A pool robot is too heavy in water to climb a wall, so we want lift high up, left and right. Each block must give at least 3.3 N, at up to 5 m depth, for years in chlorinated water.

For the right side, with x from the middle, y rearward and z up:

- It rests on ribs whose tops are at z 142.6.
- Two plastic posts, about 4.2 mm thick, rise 18 mm above the ribs at (110, 112) and (110, 172).
- The roof is at z 189.6. Two screw heads, at (119, 106) and (128, 178), hang 2.9 mm below it. The side wall is at x 137 there and further out below.
- A cross wall stands at y 78, the debris basket at y 232. The pumps draw their water from the basket through the room behind y 192, which must stay open.
- A cable plug and the loop of its lead need everything inside x 34. The pumps need everything inside x 76 behind y 148.

The left side is the mirror image. 60,000 a year; we would like one part number.

Lift is volume, so the block fills the free room: an L in plan, 101 mm wide at the front and 59 mm beside the pumps, 112 mm long and 43.4 mm high. That is about 0.39 L, or 3.8 N before its own weight. The 3.3 N needed leave 0.5 N for that weight, for shrinkage and for soaked-up water together, so the foam must stay well under 130 kg/m³.

Closed-cell foam is the choice, because a hollow float would fill at the first leak. The foam must not shrink at 49 kPa; that loss is to be tested.

The left room mirrors the right one. The block is symmetrical about its middle plane, so turned over it fits the other side, and one mould serves both. It is foam-moulded in two like halves with 2° of taper from the middle. Corners of 12 mm fill well and don't tear.

Holes of 4 mm, 20 mm deep, enter from both faces at the posts. The 4.2 mm posts press into whichever face is down and hold the block without glue. Its top ends at z 186, 3.6 mm under the roof and 0.7 mm under the screw heads.

The part in FreeCAD (millimetres):

```python
"""Float."""

import FreeCAD as App
import Part
from FreeCAD import Vector
from math import radians, sqrt, tan

FINE_DRAFT = 0.6
SIDES = (1, -1)


def lean(length, angle=FINE_DRAFT):
    return length * tan(radians(angle))


BOX_LID = 3.6
BOX_TOP = 132
BOX_LID_Z = BOX_TOP + BOX_LID
BOX_RIB = 7
FLOAT_X, FLOAT_Y, FLOAT_Z, FLOAT_PEGS = (36, 78, 137), (80, 142, 192), 186, [(110, 112), (110, 172)]


def pin(at, way, d, length, draft=FINE_DRAFT):
    """A boss or a cored hole, d across at its root and narrowing along its way."""
    return Part.makeCone(d / 2, d / 2 - lean(length, draft), length, Vector(*at), Vector(*way))


FLOAT_HEIGHT = FLOAT_Z - BOX_LID_Z - BOX_RIB


def outline(points, radius, inset, z):
    """A counterclockwise, square-cornered outline with rounded corners, drawn in by inset at height z."""
    corners = [Vector(x, y, z) for x, y in points]
    arcs = []
    for i, corner in enumerate(corners):
        u = (corner - corners[i - 1]).normalize()
        v = (corners[(i + 1) % len(corners)] - corner).normalize()
        center = corner + (v - u) * radius
        r = radius - inset * u.cross(v).z  # an inner corner's radius grows
        arcs.append((center - v * r, center + (u - v) * (r / sqrt(2)), center + u * r))
    edges = []
    for i, (start, middle, end) in enumerate(arcs):
        edges.append(Part.Arc(start, middle, end).toShape())
        edges.append(Part.LineSegment(end, arcs[(i + 1) % len(arcs)][0]).toShape())
    return Part.Wire(edges)


def make_float():
    """The same both ways up, so that one piece serves either side. z = 0 is its middle plane, which lies at z 164.3 in the robot."""
    (x0, x1, x2), (y0, y1, y2) = FLOAT_X, FLOAT_Y
    shape = [(x0, y0), (x2, y0), (x2, y2), (x1, y2), (x1, y1), (x0, y1)]
    half = FLOAT_HEIGHT / 2
    sections = [outline(shape, 12, lean(abs(z), 2), z) for z in (-half, 0, half)]
    block = Part.makeLoft(sections, True, True)
    return block.cut([pin((x, y, way * half), (0, 0, -way), 4, 20) for x, y in FLOAT_PEGS for way in SIDES])


result = make_float()
Part.show(result)
```
